Turning this piece by hand raises and lowers a shear's pressure bar by about 10 mm. It runs in a 25 mm bush, whose 40 mm length starts 1 mm behind the beam's front face, with a 1.2 mm wave washer in front of that face; the bar, 12 mm thick, begins 42.1 mm behind the face, has a level slot 14 mm wide, and pushes back with 1,300 N. A 25 mm washer on an M6 screw keeps the bar on. A lever with an M10 stud 14 mm long and an 18 mm shoulder screws in 20 mm in front of the face, and must point 72 degrees clockwise of the crank, seen from the front.

Ten millimetres of travel needs a throw of 5 mm. With a crank pin of 13.92 mm, the pin reaches 5 + 6.96 = 11.96 mm from the axis, inside the journal's 12.47 mm. The whole piece therefore pushes through the bush from the front, and pin and journal can be one piece.

The body is turned from 42CrMo4 bar and the offset pin is milled on its end. The load sits 7.1 mm beyond the journal. Even with the M6 hole down its middle, the pin sees only 1,300 × 7.1 / 256 = 36 MPa.

The pin ends 0.05 mm beyond the bar's back, so the washer holds the bar without pinching it. A 38 mm head, 35 mm long, bears on the wave washer and gives depth for the lever's M10 thread. A 19 mm flat is cut 16 mm from the axis, because the lever's shoulder would not seat on a round surface.

CAD program (FreeCAD, mm):

```python
"""Eccentric. Along z, with the lever's hole towards x.

z runs backwards from the head's rear face, which lies 1.2 in front of the beam's front face.
BEAM_BACK, PAD_FACE, LEVER_Y and PRESSER_Y count from the plane of the shear's cut, 64 behind the beam's front face.
"""

import math
import FreeCAD as App
import Part
from FreeCAD import Vector

BEAM_BACK = -22
PAD_FACE = -64
KNOB_D = 38
KNOB_L = 35
LEVER_Y = -84
LEVER_SEAT = 16
LEVER_ANGLE = 153
JOURNAL_D = 25
CRANK_D = 14
THROW = 5
WAVE_H = 1.2
CRANK_AT = 225
PRESSER_T = 12
PRESSER_Y = BEAM_BACK + 0.1
PITCH = {6: 1, 8: 1.25, 10: 1.5, 12: 1.75, 16: 2}


def polar(centre, radius, angle):
    return centre[0] + radius * math.cos(math.radians(angle)), centre[1] + radius * math.sin(math.radians(angle))


def turned(profile):
    """A solid of revolution about z through (radius, z)."""
    points = [Vector(r, 0, z) for r, z in profile]
    face = Part.Face(Part.makePolygon(points + points[:1]))
    return face.revolve(Vector(0, 0, 0), Vector(0, 0, 1), 360)


def tapped(d, depth):
    """A tapped hole down from z = 0, with the tap drill's hole and point under it."""
    core, drilled = round(d - PITCH[d], 1) / 2, depth + 4
    return turned([(0, 1), (d / 2, 1), (d / 2, -depth), (core, -depth), (core, -drilled), (0, -drilled - 0.6 * core)])


KNOB_FACE = PAD_FACE - WAVE_H
JOURNAL_L, CRANK_END_Z = BEAM_BACK - 1 - KNOB_FACE, PRESSER_Y + PRESSER_T + 0.05 - KNOB_FACE
JOURNAL_R, CRANK_R = (JOURNAL_D - 0.06) / 2, (CRANK_D - 0.08) / 2
ECCENTRIC_PROFILE = [(KNOB_D / 2 - 2, -KNOB_L), (KNOB_D / 2, 2 - KNOB_L), (KNOB_D / 2, 0), (JOURNAL_R, 0), (JOURNAL_R, JOURNAL_L - 0.5), (JOURNAL_R - 0.5, JOURNAL_L)]
CRANK = polar((0, 0), THROW, LEVER_ANGLE - CRANK_AT)

eccentric = turned([(0, -KNOB_L), *ECCENTRIC_PROFILE, (0, JOURNAL_L)])
crank = Part.makeCylinder(CRANK_R, CRANK_END_Z - JOURNAL_L, Vector(*CRANK, JOURNAL_L))
eccentric = eccentric.fuse(crank).removeSplitter()
eccentric = eccentric.cut(tapped(6, 13).translated(Vector(*CRANK, CRANK_END_Z)))

seat = Vector(LEVER_SEAT, 0, LEVER_Y - KNOB_FACE)
towards_x = App.Placement(seat, App.Rotation(Vector(0, 1, 0), 90))
eccentric = eccentric.cut(Part.makeCylinder(19 / 2, 5, seat, Vector(1, 0, 0)))
eccentric = eccentric.cut(tapped(10, 17).transformed(towards_x.toMatrix()))

result = eccentric
Part.show(result)
```
